Two long rockers drive the legs of a walking robot. They swing on one fixed axle that passes through the frame.

Distances are from the machine's middle plane, and both sides are alike:
- frame plates 3 mm thick, outer faces at 102 mm, bored 12.05 mm;
- a loose spacer tube between the plates, 13 mm inside;
- a plastic rocker hub from 102.1 to 139.9 mm, bored 12.1 mm;
- the body shell begins at about 190 mm.

The hubs must not move outward past 140 mm, and must come off for service without a press.

Each rocker pushes across the axle with up to 500 N, centred at 130.5 mm. It swings about 43° up to 45 times a minute. Weight high in the machine is unwelcome. Dry indoor use; one axle a year.

Bending beside the frame plate decides the material. The load sits 28.5 mm outside the plate, so the moment is 500 x 28.5 = 14.3 N m. On a 12 mm round that is 84 MPa, which aluminium 7075-T6 carries with a wide margin. The axle weighs about 92 g; in steel it would be about 257 g.

It starts as 12 mm bright bar, so the bearing surface needs no turning. The lathe only faces it to 290 mm, chamfers the ends by 0.5 mm and cuts two grooves.

The grooves are 9 mm at the root and 1.15 mm wide, for standard spring clips. Their inner walls stand at 140 mm, which leaves each hub 0.1 mm of play at either end. They lie outside the rockers' load, so they do not weaken the bent length. Almost 4 mm of bar remains beyond each groove to back the clip. The leg reaches up 4 mm outside the rocker's lower end, so for service it comes off first, and the rocker's connecting rod is unpinned from its crank. The hub must travel 43 mm to clear the axle's end, but the shell curves in to less than 40 mm from the rocker's top edge, so the shell is lifted off too. Then, with the clip off, the rocker slides straight out.

The model, in CadQuery:

```python
"""Rocker axle."""

import cadquery as cq

AXLE_D = 12
HUB_END = 140
CLIP_GROOVE = (9, 1.15)


def turned(points):
    """A half section (radius, z), to be revolved about Z."""
    return cq.Workplane("XZ").polyline(points).close().revolve(360, (0, 0, 0), (0, 1, 0))


r, end = AXLE_D / 2, HUB_END + 5
root, wall = CLIP_GROOVE[0] / 2, HUB_END + CLIP_GROOVE[1]
half = [(0, end), (r - 0.5, end), (r, end - 0.5), (r, wall), (root, wall), (root, HUB_END), (r, HUB_END)]
axle = turned(half + [(x, -z) for x, z in half[::-1]])

result = axle
```
